The rear hatch of a firefighting robot turns on two lugs, which we need 80 of each year. Each is welded upright on a flat, reinforced stainless cover and holds one hinge screw.

The hinge axis lies 13 mm above the cover. The screw has a 10 mm shoulder and an M8 thread 13 mm long, and comes from outboard. It squeezes the hatch's side plate and its bronze washers, 20 mm across, against the lug's outer face with 1.2 kN, so that friction holds the hatch at any angle. That face must be flat and square to the axis. The side plate runs 1.5 mm off it, and comes within 1 mm of the cover as the hatch opens. The hatch's skin turns round the axis at 11.3 mm, and its edge stops the open hatch against the lug's front side, just above the cover.

Leaning on the open hatch puts 27 N m on a lug, in the plane of the hatch's swing. Everything here gets rained on, and a fire may bring it to 1000 °C.

Cut from 10 mm plate, the lug has its flat outer face for free, and the M8 thread gets 10 mm of engagement, 1.25 times its diameter. The thread goes right through, so the 13 mm screw end never bottoms and the squeeze stays true.

The head is round about the axis with an 11 mm radius. That backs the whole 20 mm washer, with 1 mm to spare, and leaves 0.3 mm to the hatch's skin, so it can be no larger. Below the axis the sides run straight down to a foot 22 mm long.

At the foot, 27 N m on a section of 10 × 22 mm makes 27,000 / (10 × 22² / 6) = 33 MPa. The foot is cut square, so the weld is a fillet. On the outer side it would foul the washer, whose rim is 3 mm above the cover, and the side plate; in front it would meet the hatch's skin. So it runs along the inner side and round the rear end only, with a 4 mm throat. The inner bead alone then sees 27,000 / (4 × 22² / 6) = 84 MPa, and cold 304 yields at about 205 MPa. A bead on one side draws the lug over as it cools, so the outer face is clamped to a square block until the weld is cold, and then checked for square. 304 stainless matches the cover for welding and for growth in a fire. The outline is laser-cut; the hole is drilled in a jig, as a thread needs a truer hole than the laser leaves in this thickness.

The part in CadQuery (millimetres):

```python
"""Hatch lug. The origin is on the hinge axis, at the middle of the plate's thickness; y points up, and the cover lies at y = -13."""

import math
import cadquery as cq

LUG_R = 11
DECK = 667
COVER_REAR = -725
HUMP = [(COVER_REAR, 716), (-560, 752), (-375, 752), (-375, DECK)]
HATCH_HINGE = (-465, 765)
LINK_T = 10

height = HATCH_HINGE[1] - HUMP[1][1]
slope = 0

rise = LUG_R * math.tan(math.radians(slope))
lug = (
    cq.Workplane("XY")
    .moveTo(-LUG_R, -height - rise)
    .lineTo(LUG_R, -height + rise)
    .lineTo(LUG_R, 0)
    .threePointArc((0, LUG_R), (-LUG_R, 0))
    .close()
    .moveTo(0, 0)
    .circle(8 / 2)
    .extrude(LINK_T / 2, both=True)
)

result = lug
```
